- Connects the hub of a robot's drive wheel to its rim.
- All sizes are from the wheel's axis.
- Hub: a flat flange of 120 diameter with a 69.9 pilot, and four M10 screws on a 100 circle.
- Rim: an aluminium hoop, 357 inside diameter, to be joined all round.
- Tyre: 390 outside diameter.
- Loads: 60 N m of drive torque, 500 N of weight centred 22 inboard of this part, and 300 N sideways at the ground.
- The wheel should be light, since two people lift the machine.
- Wet grass and paint; a cover hides the outside.
- Two per machine, 300 a year.

The side load governs: 300 N at 195 mm is 58 N m, and the weight's offset adds 11. Together they try to fold the disc. Torque is mild by comparison, about 85 N on each of six spokes.

I laser cut the web from 5 mm 5052 sheet, which welds to the aluminium hoop and needs no tooling. At 356.8 mm diameter it drops into the hoop with 0.1 mm all round. The 70.2 mm centre hole sits on the hub's pilot, so the four 11 mm screw holes needn't centre the wheel.

Six 72 mm windows on a 118 mm radius take out 0.33 kg. They leave spokes 46 mm wide. The most loaded spoke carries about a third of the moment, which gives roughly 120 MPa, against a yield of about 190. A 24 mm ring stays outside the windows for the weld.

The part in CadQuery (millimetres):

```python
"""Rim web. z runs outward along the wheel's axis from the robot's middle; the hub's flange ends at z = 290, and the web lies on it."""

import math
import cadquery as cq

CLEAR = {3: 3.4, 4: 4.5, 5: 5.5, 6: 6.6, 8: 9, 10: 11}
RIM_D = 362
RIM_T = 2.5
WEB_T = 5
WEB_Y = 290
WEB_WINDOWS = (6, 118, 72)
HUB_PILOT = 70
WHEEL_PCD = 100


def ring_of(count, pcd, start=0):
    return [(pcd / 2 * math.cos(a), pcd / 2 * math.sin(a)) for a in (math.radians(start + 360 * k / count) for k in range(count))]


WHEEL_SCREWS = ring_of(4, WHEEL_PCD, 45)

count, radius, d = WEB_WINDOWS
web = (
    cq.Workplane("XY")
    .workplane(offset=WEB_Y)
    .circle(RIM_D / 2 - RIM_T - 0.1)
    .circle(HUB_PILOT / 2 + 0.1)
    .pushPoints(ring_of(count, 2 * radius))
    .circle(d / 2)
    .pushPoints(WHEEL_SCREWS)
    .circle(CLEAR[10] / 2)
    .extrude(WEB_T)
)

result = web
```
